- Lower half of a linear stage's carriage: joins guides and drive nut to a table above a fixed cover.
- Datum: carriage centre; heights from the stage's mounting face.
- Four runner blocks, 34 wide, tops 53 up, at (±29, ±42); M4 threads on a 26 square, 6 deep.
- Nut housing, 40 wide, top 54 up; M5 threads at x = -13 and 27, y = ±15; a 4 mm pin at x = 17 carries thrust. It must find its own place sideways.
- Cover: 125 wide, underside 67.2 up, sagging 2.5.
- Body walls: 50 up, out to 62.5.
- Table: 150 wide, underside 77 up; two ribs below it, 127.8 across their outsides, reach down to 74; M4 screws at x = ±16 and ±48, y = ±68.5; must return to the same place.
- Grease nipple at x = -45, 49 up, facing the -x end; its coupler is 15 across.
- A switch flag on an M4 nut.
- 500 N in any direction. 1,000 a year.

The carriage has to reach round the cover, so the saddle is a wide U: a deck 11 thick, with its top at 64, and a wing on each side. The sagging cover comes down to 64.7. The wings start 64 from centre, 1.5 clear of the cover, and end at 75.

This profile runs the full 120 length, so it is extruded in 6063-T6. Block and nut seats are milled in one set-up.

One rib bears against the runner blocks on one side. The other stands 0.5 clear, so the two rails don't fight. The housing's pin sits in a cross slot: it takes thrust but leaves the nut free sideways. A gutter 57 up clears the body walls.

The coupler's top reaches 56.5, above the housing seat, so a notch 20 wide and 24 long opens the -x end. Two dowels in the wings bring the table back to its place. A T-slot in each wing holds the flag.

The model, in build123d:

```python
"""Saddle."""

from math import radians, tan
from build123d import *

def grid(xs, ys):
    return [(x, y) for x in xs for y in ys]


def both(size):
    """Two places, size apart, about the middle."""
    return (-size / 2, size / 2)


def square(side):
    return grid(both(side), both(side))


PITCH = {3: 0.5, 4: 0.7, 5: 0.8, 6: 1.0}
CLEARANCE = {3: 3.4, 4: 4.5, 5: 5.5, 6: 6.6}
COUNTERBORE = {3: 6, 4: 8, 5: 9.5, 6: 10.4}
DRILL_POINT = 140
RUN_OUT = 2  # pitches of drilled hole under a blind thread
REAM_STOCK, REAM_RUN_OUT = 0.2, 0.5
LEAD_IN, EDGE_BREAK = 0.5, 0.4
SEAT_STOCK = 0.5  # left on an extrusion where a seat is milled
DIE_R = 0.4  # corner radius of the extrusions
DIE_LEAD_IN = LEAD_IN + SEAT_STOCK  # on a shoulder that is milled afterwards
SENSOR_SLOT = (5, 1.8, 7.5, 6)  # M4 slots for switch brackets in the stage's body, not in this part: they take DIN 562 square nuts and ISO 4032 nuts
FLAG_SLOT = (*SENSOR_SLOT[:3], 3.6)  # M4, for the switch flag: either nut slides in from the wing's end
FLUTE_R, FLUTE_DEPTH = 0.7, 0.5
DOWEL_D = 4
DOWEL_SEAT = 7
DOWEL_ROOM = 6
DOWEL_PRESS, DOWEL_SLIP = 3.98, 4.02  # reamed tight in its seat, and free in the piece that it locates
DOWEL_SLOT_L = 5  # a dowel that locates one way only stands in a slot
M5_SINK = 5.3  # depth of the counterbores for M5 heads
RAIL_SPAN, RAIL_SEAT_H = 84, 29
BLOCK_W = 34
BLOCK_T = 24
BLOCK_SQUARE = 26
BLOCK_PITCH = 58
BLOCKS = grid(both(BLOCK_PITCH), both(RAIL_SPAN))
BLOCK_SCREWS = [(x + u, y + v) for x, y in BLOCKS for u, v in square(BLOCK_SQUARE)]
CARRIAGE_L = 120
CARRIAGE_W = 150
SADDLE_H = RAIL_SEAT_H + BLOCK_T
GUTTER_Y, WING_Y, GUTTER_H = 59, 64, 57  # the gutter clears the edge of the base's wall
WING_BEVEL, WING_SLOT_H, WING_FLUTE_H = 1.5, 62.5, (72, 74.5)
SEAM_H, SEAM_BEVEL, TABLE_H = 77, 0.7, 86
SADDLE_TOP_H, REGISTER_W, REGISTER_H = 64, 128, 73.5
NUT_SEAT_W, NUT_SEAT_H, RIB_H = 41, 54, 50
BLOCK_SHOULDER_Y = (RAIL_SPAN - BLOCK_W) / 2  # reference side; the other rib stands clear of its blocks
BLOCK_SINK = 5.5
TABLE_SCREWS = grid((-48, -16, 16, 48), both(137))
WING_THREAD = 8.3
TABLE_DOWELS = grid([0], both(139))  # one in each wing: the table goes back on within 0.02
GREASE_NOTCH_W, GREASE_NOTCH_L = 20, 24  # in the saddle's end, for a grease gun's coupler; the cover comes off for it
HOUSING_X = -35  # its flange face, from the middle of the carriage
HOUSING_SCREWS = grid((22, 62), both(30))
HOUSING_DOWEL_X = 52  # in a cross slot of the saddle: it takes thrust, and lets the housing find the screw sideways
UP, DOWN = (Align.CENTER, Align.CENTER, Align.MIN), (Align.CENTER, Align.CENTER, Align.MAX)


def tap_drill(size):
    return round(size - PITCH[size], 1)


def drill_depth(size, thread):
    return thread + RUN_OUT * PITCH[size]


def point_length(d):
    return d / 2 / tan(radians(DRILL_POINT / 2))


def hole(d, depth):
    Cylinder(d / 2, depth, align=DOWN, mode=Mode.SUBTRACT)


def blind_hole(d, depth):
    hole(d, depth)
    with Locations(Location((0, 0, -depth), (180, 0, 0))):
        Cone(d / 2, 0, point_length(d), align=UP, mode=Mode.SUBTRACT)


def lead_in(d, size=LEAD_IN):
    Cone(d / 2, d / 2 + size, size, align=DOWN, mode=Mode.SUBTRACT)


def tapped_hole(size, thread):
    hole(size, thread)
    blind_hole(tap_drill(size), drill_depth(size, thread))


def dowel_hole(d, depth):
    hole(d, depth)
    blind_hole(DOWEL_D - REAM_STOCK, depth + REAM_RUN_OUT)
    lead_in(d, EDGE_BREAK)


def screw_hole(size, sink, through):
    hole(CLEARANCE[size], through)
    hole(COUNTERBORE[size], sink)


def at_height(points, z):
    return Locations(*[(x, y, z) for x, y in points])


def mirrored(half):
    """A closed outline, counter-clockwise, from its right half."""
    return half + [(-x, y) for x, y in reversed(half)]


def t_slot(mouth, lip, width, depth):
    with BuildSketch() as slot:
        Rectangle(mouth, 2 * lip)
        with Locations((0, lip + depth / 2)):
            Rectangle(width, depth)
    return slot.sketch


def die_corners(section):
    """The corners that have room for the die's radius."""
    cramped = [v for e in section.edges() if e.length < 3 * DIE_R for v in e.vertices()]
    return [v for v in section.vertices() if v not in cramped]


def flutes(width, heights):
    with Locations(*grid(both(width + 2 * (FLUTE_R - FLUTE_DEPTH)), heights)):
        Circle(FLUTE_R, mode=Mode.SUBTRACT)


def side_slots(sizes, width, heights):
    slot = t_slot(*sizes)
    with Locations(*[Location((side * width / 2, h), side * 90) for side in (1, -1) for h in heights]):
        add(slot, mode=Mode.SUBTRACT)


def saddle_section():
    side, rib, seat = CARRIAGE_W / 2, BLOCK_SHOULDER_Y + SEAT_STOCK, SADDLE_H - SEAT_STOCK
    register, top, channel, lead = REGISTER_W / 2, SEAM_H + SEAT_STOCK, NUT_SEAT_W / 2 - SEAT_STOCK, DIE_LEAD_IN + SEAT_STOCK
    half = [(channel, NUT_SEAT_H - SEAT_STOCK), (channel, RIB_H), (rib - lead, RIB_H), (rib, RIB_H + lead), (rib, seat),
            (GUTTER_Y, seat), (GUTTER_Y, GUTTER_H), (WING_Y, GUTTER_H), (WING_Y, SADDLE_H), (side - WING_BEVEL, SADDLE_H),
            (side, SADDLE_H + WING_BEVEL), (side, SEAM_H - SEAM_BEVEL), (side - SEAM_BEVEL - SEAT_STOCK, top),
            (register - SEAT_STOCK, top), (register - SEAT_STOCK, REGISTER_H + SEAT_STOCK), (register, REGISTER_H), (register, SADDLE_TOP_H)]
    with BuildSketch() as section:
        Polygon(*mirrored(half), align=None)
        side_slots(FLAG_SLOT, CARRIAGE_W, [WING_SLOT_H])
        fillet(die_corners(section), DIE_R)
        flutes(CARRIAGE_W, WING_FLUTE_H)
    return section.sketch


def strip(y0, y1, z0, z1, length):
    """Mills a strip away along the whole length."""
    with Locations((0, (y0 + y1) / 2, (z0 + z1) / 2)):
        Box(length, abs(y1 - y0), abs(z1 - z0), mode=Mode.SUBTRACT)


section = Plane.YZ * saddle_section()
with BuildPart() as saddle:
    extrude(section, amount=CARRIAGE_L / 2, both=True)
    strip(BLOCK_SHOULDER_Y, GUTTER_Y, RIB_H, SADDLE_H, CARRIAGE_L)  # block seats
    strip(SEAT_STOCK - BLOCK_SHOULDER_Y, -GUTTER_Y, RIB_H, SADDLE_H, CARRIAGE_L)
    strip(*both(NUT_SEAT_W), RIB_H, NUT_SEAT_H, CARRIAGE_L)  # seat of the nut housing
    strip(*both(CARRIAGE_W), SEAM_H, TABLE_H, CARRIAGE_L)  # seats and register of the table
    strip(*both(REGISTER_W), SADDLE_TOP_H + 1, TABLE_H, CARRIAGE_L)
    with at_height(BLOCK_SCREWS, SADDLE_TOP_H):
        screw_hole(4, BLOCK_SINK, SADDLE_TOP_H - SADDLE_H)
    with at_height([(HOUSING_X + x, y) for x, y in HOUSING_SCREWS], SADDLE_TOP_H):
        screw_hole(5, M5_SINK, SADDLE_TOP_H - NUT_SEAT_H)
    with at_height(TABLE_SCREWS, SEAM_H):
        tapped_hole(4, WING_THREAD)
    with at_height(TABLE_DOWELS, SEAM_H):
        dowel_hole(DOWEL_PRESS, DOWEL_SEAT)
    with BuildSketch(Plane.XY.offset(NUT_SEAT_H)):
        with Locations((-CARRIAGE_L / 2, 0)):
            SlotOverall(2 * GREASE_NOTCH_L, GREASE_NOTCH_W)
    extrude(amount=SADDLE_TOP_H - NUT_SEAT_H, mode=Mode.SUBTRACT)
    with BuildSketch(Plane.XY.offset(NUT_SEAT_H)):
        with Locations((HOUSING_X + HOUSING_DOWEL_X, 0)):
            SlotOverall(DOWEL_SLOT_L, DOWEL_SLIP, rotation=90)
    extrude(amount=DOWEL_ROOM, mode=Mode.SUBTRACT)
    chamfer(saddle.edges(Select.LAST).group_by(Axis.Z)[0], EDGE_BREAK)

result = saddle.part
```
